When a printer's ribbon runs out on the right-hand spool, an eyelet in it must trip the drive over to the other side. This lever does that. 30,000 a year.

From the lever's pivot, x to the right, y to the rear, z up from the deck:
- Pivot stud 3.9 mm; the lever must lie between the deck and gears 2.4 mm above it.
- The ribbon, 13 wide, stands on edge at x 72.5, y -14, from z 13 to 26, and runs rearward. Plain ribbon passes freely; the eyelet must catch.
- A gear holder turns clockwise about x -3.1, y -25.1. Its tail, 3 wide, ends 15.3 mm from there, and must be stopped when it points 40° to the rear of +x, then freed.
- A 3 mm post at x 18, y -7 is there to limit the swing.
- A spring of 0.6 N, rising to 1.5, pulls toward the front from x 55.5, y -21.7.

One stamping in 1.21 mm steel, zinc plated, links the two places: a nose near the pivot for the holder, a long arm to the ribbon, and a fork bent up at its end.

The fork's slot is 1.4 mm wide, so ribbon slides through and the eyelet cannot. It starts well below the ribbon and is open at the top. One prong is 5 mm taller, so the ribbon can be laid against it and slid down.

The nose reaches to 14.3 mm from the holder's centre and so overlaps the tail by 1 mm. A swing of 4.5° draws it back about 1.5 mm, which frees the tail. A curved slot, 3.1 wide, on the post limits the lever to that swing.

The long arm keeps the ribbon's pull low: the spring's 0.6 N at 55.5 mm needs about 0.5 N at the fork to start, and 1.5 N needs 1.1 at the end.

CAD program (FreeCAD, mm):

```python
"""Reverse lever A. The origin lies on the pivot's axis at the lever's underside, 0.7 mm above the deck."""

import FreeCAD as App
import Part
from FreeCAD import Vector
from math import atan2, cos, degrees, dist, radians, sin, tan


def polar(r, angle, at=(0, 0)):
    return at[0] + r * cos(radians(angle)), at[1] + r * sin(radians(angle))


def bearing(a, b):
    return degrees(atan2(b[1] - a[1], b[0] - a[0]))


def offset_from(a, b):
    return b[0] - a[0], b[1] - a[1]


THIN = 1.21
PIVOT = 4
HOOK_HOLE = 1.6
POST_D = 3
LIGHT_SPRING = 14
LEFT, RIGHT = SIDES = -1, 1
SPOOLS = {LEFT: (-33, 4), RIGHT: (33, 4)}
TENSION_STOP_R = 21
TENSION_ANGLE = {LEFT: 193, RIGHT: -13}
TENSION_STOPS = {side: polar(TENSION_STOP_R, TENSION_ANGLE[side], SPOOLS[side]) for side in SIDES}
FORKS, FORK_STOPS, FORK_SWING = {LEFT: (-22, 35), RIGHT: (-2, 35)}, {LEFT: (-40, 27), RIGHT: (16, 28)}, 4.5
FORK_X, FORK_Y, FORK_SLOT = 70.5, 21, 1.4
FORK_HOOKS = {side: polar(LIGHT_SPRING, 90, TENSION_STOPS[side]) for side in SIDES}


def outline(*corners, radius=0.8, origin=(0, 0)):
    """Sketches a polygon with round corners; a corner's third number is its own radius."""
    points = [Vector(*offset_from(origin, c)) for c in corners]
    radii = [c[2] if c[2:] else radius for c in corners]
    rounds = []
    for i, (p, r) in enumerate(zip(points, radii)):
        if not r:
            rounds.append((p, p, p))
            continue
        u = (points[i - 1] - p).normalize()
        v = (points[(i + 1) % len(points)] - p).normalize()
        half = u.getAngle(v) / 2
        start = p + u * (r / tan(half))
        middle = p + (u + v).normalize() * (r / sin(half) - r)
        end = p + v * (r / tan(half))
        rounds.append((start, middle, end))

    edges = []
    for i, (start, middle, end) in enumerate(rounds):
        edges.append(Part.LineSegment(rounds[i - 1][2], start).toShape())
        if radii[i]:
            edges.append(Part.Arc(start, middle, end).toShape())
    return Part.Face(Part.Wire(edges))


def arc_slot(r, start, sweep_angle, width):
    start, end = sorted((start, start + sweep_angle))
    middle = (start + end) / 2
    inner, outer = r - width / 2, r + width / 2
    points = [
        Vector(*p)
        for p in (
            polar(outer, start),
            polar(outer, middle),
            polar(outer, end),
            polar(width / 2, end + 90, polar(r, end)),
            polar(inner, end),
            polar(inner, middle),
            polar(inner, start),
            polar(width / 2, start - 90, polar(r, start)),
        )
    ]
    arcs = [Part.Arc(points[i], points[i + 1], points[(i + 2) % 8]).toShape() for i in (0, 2, 4, 6)]
    return Part.Face(Part.Wire(arcs)).extrude(Vector(0, 0, THIN))


def reverse_lever(side, *nose):
    """The ribbon's eyelet pulls its fork back, and its nose lets the planet holder go."""
    pivot, hook = FORKS[side], FORK_HOOKS[side]
    inner, outer = FORK_X - 4.5, FORK_X + 4.5
    arm = [(45, 20, 4), (abs(hook[0]) - 3, hook[1] - 3, 2), (abs(hook[0]) + 3, hook[1] - 3, 2), (60, 14, 2), (outer, 14, 2), (outer, FORK_Y, 0), (inner, FORK_Y, 0),
           (inner - 2.5, FORK_Y), (58, 27, 4)]
    left, right = sorted(side * x - pivot[0] for x in (inner, outer))
    edge = FORK_Y - pivot[1]

    lever = outline(*[(side * x, *rest) for x, *rest in arm], *nose, origin=pivot).extrude(Vector(0, 0, THIN))
    lever = lever.cut([
        Part.makeCylinder(PIVOT / 2, THIN),
        Part.makeCylinder(HOOK_HOLE / 2, THIN, Vector(*offset_from(pivot, hook))),
        arc_slot(dist(pivot, FORK_STOPS[side]), bearing(pivot, FORK_STOPS[side]), -side * FORK_SWING, POST_D + 0.1),
    ])

    # the bend's inner radius is the sheet's thickness
    section = Part.makePolygon([
        Vector(left, edge, 0),
        Vector(right, edge, 0),
        Vector(right, edge, THIN),
        Vector(left, edge, THIN),
        Vector(left, edge, 0),
    ])
    bend = Part.Face(section).revolve(Vector(left, edge, 2 * THIN), Vector(1, 0, 0), 90)

    half = FORK_SLOT / 2
    prongs = [(-4.5, 0, 0), (4.5, 0, 0), (3.6, 27.5), (half, 27.5), (half, 7, 0.6), (-half, 7, 0.6), (-half, 32.5), (-3.6, 32.5)]
    fork = outline(*[((left + right) / 2 + side * x, *rest) for x, *rest in prongs], radius=1).extrude(Vector(0, 0, THIN))
    fork.Placement = App.Placement(Vector(0, edge + 2 * THIN, 2 * THIN), App.Rotation(Vector(1, 0, 0), 90))

    return lever.fuse([bend, fork]).removeSplitter()


result = reverse_lever(RIGHT, (22, 33.5, 4), (2, 39.5, 4), (-6.3, 39.5, 3.5), (-6.3, 30, 3), (5, 23.5, 2), (8.2, 19.1, 0), (6.75, 17.85, 0.2), (8.8, 15.6), (12, 19, 2), (11.5, 23, 1))
Part.show(result)
```
